A patient's hand control rests on a therapy stand between sessions, and someone may press its stop button there. Design the shelf that carries it.

Datum: the column's axis, at the top face of the stand's arm; x points to the patient, y to the side.
- Arm: level top, 50 x 50 mm about the datum, with M5 threads at x ±12, y 17, 14 mm deep.
- Hand control: 150 x 62 mm, 0.24 kg, long side along x, its middle at x -105, y 38. Its underside has two sockets for 5 mm pegs, 8 mm deep, on its long centre line at -50 and +20 mm from the middle.
- It must lift off upward without tools and not slide off when the stand is rolled.
- Load: 50 N down anywhere on the control.
- Quantity: 10 a year.

The control hangs well behind the arm, so the shelf is a cantilever. A flat plate is enough: 5 mm mild steel, laser cut, 202 x 62 mm with 8 mm corners. It reaches out to x -180 and y 69, so that it lies under the whole control. A plate of 192 x 45 mm has room for the screws and pegs, but the control overhangs it by 17 mm at the side and by 10 mm at the far end. There it misses the load: 50 N on the control's side edge tip it with 50 x 17 = 850 N mm, its own weight holds it with only 2.4 x 14 = 34 N mm, and the pegs don't hold it down.

The worst push is at the control's far end, 155 mm from the arm's edge. 50 N there give 7.8 N m. Even if only the 18 mm of width over the arm bears it, a section modulus of 18 x 25 / 6 = 75 mm3 sees 104 MPa, under half of the steel's yield.

Two 5.5 mm holes take the screws into the arm. The pegs are 5 mm dowels pressed into holes of 4.98 mm at x -155 and -85. A laser does not hold that fit, so these two are drilled and reamed in a jig. Pegs 12 mm long, set flush underneath, stand 7 mm up into the sockets.

The model, in FreeCAD:

```python
"""Stop shelf."""

import FreeCAD as App
import Part
from FreeCAD import Vector

CLEAR = {3: 3.4, 4: 4.5, 5: 5.5, 6: 6.6, 8: 9}  # ISO 273 clearance holes
PIN_GRIP = 0.02
SHELF_T, SHELF, SHELF_SCREWS = 5, (-180, 22, 7, 69), ((-12, 17), (12, 17))  # the plate lies under the whole control, so that no push on its edge tips it
STOP_BOX_AT = (-105, 38)
PEG_XS = (-50, 20)
PEG_D = 5


def oblong(x0, x1, y0, y1, radius, height):
    """A plate with rounded upright edges."""
    box = Part.makeBox(x1 - x0, y1 - y0, height, Vector(x0, y0, 0))
    upright = [e for e in box.Edges if abs(e.tangentAt(e.FirstParameter).z) > 0.99]
    return box.makeFillet(radius, upright)


def discs(places, radius, height):
    return [Part.makeCylinder(radius, height, Vector(x, y, 0)) for x, y in places]


PEGS = [(STOP_BOX_AT[0] + x, STOP_BOX_AT[1]) for x in PEG_XS]

shelf = oblong(*SHELF, 8, SHELF_T)
shelf = shelf.cut(discs(SHELF_SCREWS, CLEAR[5] / 2, SHELF_T))
shelf = shelf.cut(discs(PEGS, (PEG_D - PIN_GRIP) / 2, SHELF_T))

result = shelf
Part.show(result)
```
